On the roof of a toy drone, a border of blue light should glow along both sides of a dark cover panel. Design the piece that carries the light. Datum: the floor of its seat, x from the mid-plane, y rearward, z up.

- Seat in the roof, left half of the floor's outline: (4.6, -15.3), (7.3, -13), (7.5, -7.4), (12.3, -2.8), (12.7, 26.4), (8.4, 23). The walls open upward at 25° from upright. The floor is open to the lamps inside, except for a ledge at least 1.6 wide.
- The panel lies on top and reaches x 10.5 at the sides. On the mid-plane it runs from y -15.7 to 23.3, about as far as the seat. Its two pegs, 2.0 in diameter and 1.7 long, point down at (0, -11) and (0, 19).
- A 9.6 push button moves up and down at (0, 7.3). Its flange, 12.0 across, lies below the piece, which must keep the button in. A key on its rear side, 1.2 wide, reaches 5.9 from its centre and must keep it from turning.

There is no load beyond a finger's push. Volume: 100,000 a year.

Light has to enter from below and leave along the panel's sides, so this is one flat PC plate, injection moulded and glued on the seat's ledge. At the front and rear the panel covers the plate to within 0.1 mm, so no border shows there.

It is 1.4 mm thick. The panel's 1.7 mm pegs pass right through, and only their tips stand out below, where the seat is open. The peg holes are 2.2 mm, 0.1 mm of play on each side.

The edge slopes at 25° like the seat and has 0.1 mm of play at the floor, so the plate centres itself as it drops in. The top 0.4 mm of the edge is upright, which gives the gate a clean land at the front end.

The button's hole is 10.4 mm, 0.4 mm clear all round. The flange below is 0.8 mm wider on each side, so the button can't come out. A notch 1.7 mm wide, reaching 6.4 mm from the centre, guides the key and stops the button from turning. Three rounded windows lie out of sight under the panel.

The part in build123d (millimetres):

```python
"""Top guide."""

import math
from build123d import *

DRAFT = 0.7
PLAY = 0.1
LAND = 0.4
SEAT_BEVEL = 25
GUIDE_T = 1.4
TOP_POCKET = [(4.6, -15.3), (7.3, -13), (7.5, -7.4), (12.3, -2.8), (12.7, 26.4), (8.4, 23)]
TOP_PEGS, TOP_WINDOWS = [(0, -11), (0, 19)], [(7.0, 8.0, 0, -4), (5.0, 8.0, -5, 18), (5.0, 8.0, 5, 18)]  # width, length, x, y
PEG_D = 2.0
BUTTON_Y = 7.3
BUTTON_D = 9.6
BUTTON_KEY = 1.2


def both_sides(half):
    """A whole outline from its left half."""
    return [*half, *((-x, y) for x, y in reversed(half) if x)]


def lean(height, angle=DRAFT):
    return abs(height) * math.tan(math.radians(angle))


def inset(points, by):
    """An outline with every side moved inward."""
    turn = math.copysign(1, sum(a[0] * b[1] - b[0] * a[1] for a, b in zip(points, points[1:] + points[:1])))
    moved = []
    for before, here, after in zip(points[-1:] + points[:-1], points, points[1:] + points[:1]):
        m, n = (Vector(a[1] - b[1], b[0] - a[0]).normalized() * turn for a, b in ((before, here), (here, after)))
        step = (m + n) * (by / (1 + m.dot(n)))
        moved.append((here[0] + step.X, here[1] + step.Y))
    return moved


def ring(points, z, radius=0.0):
    wire = Wire.make_polygon([(x, y, z) for x, y in points])
    return Face(wire).fillet_2d(radius, wire.vertices()).outer_wire() if radius else wire


def bevelled(points, z0, z1, angle):
    """An outline with a short upright land at z0, for the gate, that narrows from there to z1."""
    land = z0 + math.copysign(LAND, z1 - z0)
    return Solid.make_loft([ring(points, z0), ring(points, land), ring(inset(points, lean(z1 - land, angle)), z1)], ruled=True)


def guide_plate(pocket):
    return bevelled(inset(both_sides(pocket), PLAY - lean(GUIDE_T - LAND, SEAT_BEVEL)), GUIDE_T, 0, SEAT_BEVEL)


with BuildPart() as guide:
    add(guide_plate(TOP_POCKET))
    with Locations(*((x, y, GUIDE_T) for x, y in TOP_PEGS)):
        Hole(PEG_D / 2 + PLAY)
    with BuildSketch():  # windows under the panel, and the button's hole with a notch for its key
        for width, length, x, y in TOP_WINDOWS:
            with Locations((x, y)):
                RectangleRounded(width, length, 1)
        with Locations((0, BUTTON_Y)):
            Circle(BUTTON_D / 2 + 0.4)
            Rectangle(BUTTON_KEY + 0.5, BUTTON_D / 2 + 1.6, align=(Align.CENTER, Align.MIN))
    extrude(amount=GUIDE_T, mode=Mode.SUBTRACT)

result = guide.part
```
